- Houses the motor electronics on the back of a vacuum pump.
- u runs along the pump from its end, v from the centre line, height from the mounting face.
- Mounting face: u 0 to 53, v ±35; M4 threads at u 11 and 45, v ±29. Beyond u 53, the housing's flat back lies 1 mm below the face out to v ±22, and the cooling fins on either side 2 mm below.
- Feedthrough on that face: flange 20 × 36 mm, centred at u 23.5; its wires enter the case.
- Board: 74 × 96 × 1.6 mm; holes for M3 at u 60 and 124, v ±35.
- Panel sockets at the u 0 end: 20 mm at v 15, 16 mm at v −15, both at height 20.
- Flat lid, 140 × 110 mm; M3 holes 4 mm in from the edges at each corner.
- Air at 5 to 40 °C.
- 600 a year.

Six hundred a year is few for a casting die, so the case is milled from 6061-T6, which also carries the board's heat into the pump. Outside it matches the lid, 140 × 110 mm, and is 34.5 mm high.

The floor is 4 mm thick and flat underneath, so it sits on the pump and passes 1 mm above the housing's flat back and 2 mm above the fins. A 22 × 38 mm window clears the feedthrough by 1 mm all round.

The walls are 3 mm, thin enough for the panel sockets' nuts. The pocket's corners have a 12 mm radius, which suits a stout cutter and leaves metal for the lid's threads, so no separate posts are needed.

Four bosses, 8 mm across, lift the board 5 mm off the floor to clear its solder side. Their tapping holes run down into the floor and stop 2.2 mm above the underside.

CAD program (CadQuery, mm):

```python
"""Drive case, from the middle of its underside: x is u - 70, y is v, z is height.

FLOOR_X, LEADS_X, CASE_X and the x of CASE_SCREWS count along the pump from u 53.
"""

import cadquery as cq

M3_D, M3_PITCH = 3, 0.5
M4_CLEAR = 4.5
FLOOR_X = -22
BASE_L = 53
LEADS_X = FLOOR_X - 7.5
FEED_L = 36
FEED_W = 20
CASE_L = 140
CASE_W = 110
CASE_H = 34.5
CASE_WALL = 3
CASE_FLOOR = 4
CASE_R = 3
CASE_INNER_R = 12
CASE_X = CASE_L / 2 - BASE_L
CASE_SCREWS = [(x, y) for x in (-42, -8) for y in (-29, 29)]
LID_SCREWS, LID_TAP = [(i * (CASE_L / 2 - 4), j * (CASE_W / 2 - 4)) for i in (-1, 1) for j in (-1, 1)], 7
BOARD_L = 74
BOARD_W = 96
BOARD_AT = 22
BOSS_D = 8
BOSS_Z = 9
BOSS_TAP = 5.3
BOARD_HOLES = [(i * (BOARD_L / 2 - 5), j * (BOARD_W / 2 - 13)) for i in (-1, 1) for j in (-1, 1)]
SUPPLY_Y, SUPPLY_D = 15, 20
REMOTE_Y, REMOTE_D = -15, 16
SOCKET_Z = 20
SOCKET_PLAY = 0.2


def holes(plane, places, d, depth):
    """Cylinders that reach from a plane into the metal behind it."""
    return plane.pushPoints(places).circle(d / 2).extrude(-depth)


def tapped(plane, places, d, lead, depth):
    """Blind threads, with the tap drill's hole three pitches deeper."""
    return holes(plane, places, d, depth).union(holes(plane, places, round(d - lead, 1), depth + 3 * lead))


def rounded_box(length, width, height, r):
    """A block that stands on z = 0, with its upright edges rounded."""
    return cq.Workplane("XY").box(length, width, height, centered=(True, True, False)).edges("|Z").fillet(r)


BOSSES = [(BOARD_AT + x, y) for x, y in BOARD_HOLES]
CASE_HOLES = [(x - CASE_X, y) for x, y in CASE_SCREWS]
FEED_WINDOW_X = LEADS_X - CASE_X
FEED_WINDOW_R = 6

floor_top = cq.Workplane("XY").workplane(offset=CASE_FLOOR)
boss_top = cq.Workplane("XY").workplane(offset=BOSS_Z)
case_top = cq.Workplane("XY").workplane(offset=CASE_H)
socket_side = cq.Workplane("ZY").workplane(offset=CASE_L / 2)

cavity = rounded_box(
    CASE_L - 2 * CASE_WALL, CASE_W - 2 * CASE_WALL, CASE_H, CASE_INNER_R
).translate((0, 0, CASE_FLOOR))
window = rounded_box(
    FEED_W + 2, FEED_L + 2, CASE_FLOOR, FEED_WINDOW_R
).translate((FEED_WINDOW_X, 0, 0))

case = (
    rounded_box(CASE_L, CASE_W, CASE_H, CASE_R)
    .cut(cavity)
    .cut(window)
    .cut(holes(floor_top, CASE_HOLES, M4_CLEAR, CASE_FLOOR))
    .union(holes(boss_top, BOSSES, BOSS_D, BOSS_Z - CASE_FLOOR))
    .cut(tapped(boss_top, BOSSES, M3_D, M3_PITCH, BOSS_TAP))
    .cut(tapped(case_top, LID_SCREWS, M3_D, M3_PITCH, LID_TAP))
    .cut(holes(socket_side, [(SOCKET_Z, SUPPLY_Y)], SUPPLY_D + SOCKET_PLAY, CASE_WALL))
    .cut(holes(socket_side, [(SOCKET_Z, REMOTE_Y)], REMOTE_D + SOCKET_PLAY, CASE_WALL))
)

result = case
```
